Inside each end of a 400 A fuse link, one piece must pass the current from a blade to four copper ribbons and hold the blade against 200 N and 5 Nm. From the link's axis, the blade's tenon is 24 mm upright by 6 mm; the steel end plate offers a flat seat 49 mm across, has a 6.6 × 35.6 mm upright slot to be covered, and passes two M4 screws at 10 mm either side, reaching 5.6 mm beyond the seat. The ribbons' feet, 22 mm wide, are spot welded to the inner face from 14 to 19.5 mm out, above, below and to both sides. Sand must pour past from a 4.9 mm hole in the plate, 20 mm out on one diagonal, later plugged by a rivet with a 6.5 mm bulb; the assembly must pass a 52 mm bore, and 100,000 are needed a year.

The current spreads from one tenon to four feet, so this is copper, left bare because plating would spoil the spot welds. A 45 mm round passes the 52 mm bore with 3.5 mm to spare all round and overlaps the plate's slot by more than 4 mm at its corners.

Thickness is 5 mm, which gives the M4 screws five millimetres of thread in soft metal and the tenon a deep seat. The tenon slot is 6.2 × 24.2 mm, 0.1 mm a side, which riveting closes.

Sand gets past through a 13 mm notch in the rim, which clears the rivet's bulb by 0.75 mm. I cut four, one on each diagonal, so the disc can go in any way that suits the tenon. The cost is that the feet's side edges overhang the notches by up to 1.6 mm, so the weld spots belong further in.

It is pierced and blanked, tumbled, then drilled and tapped.

CAD program (CadQuery, mm):

```python
"""Contact disc."""

import cadquery as cq

BLADE_SCREW_PITCH = 20
BLADE_T = 6
TENON_W = 24
TENON_PLAY = 0.2  # in the disc's slot, both sides together, until riveting swells the tenon tight
DISC_D, DISC_T = 45, 5
FILL_NOTCH_D = 13  # four in the rim, so that one lies under the filling hole either way round
ELEMENTS = 4
THREAD_D = 4
BLADE_SCREWS = [(x * BLADE_SCREW_PITCH / 2, 0) for x in (-1, 1)]

notches = (
    cq.Workplane("XY")
    .polarArray(DISC_D / 2, 180 / ELEMENTS, 360, ELEMENTS)
    .circle(FILL_NOTCH_D / 2)
    .extrude(DISC_T)
)

result = (
    cq.Workplane("XY")
    .circle(DISC_D / 2)
    .rect(BLADE_T + TENON_PLAY, TENON_W + TENON_PLAY)
    .pushPoints(BLADE_SCREWS)
    .circle(THREAD_D / 2)
    .extrude(DISC_T)
    .cut(notches)
)
```
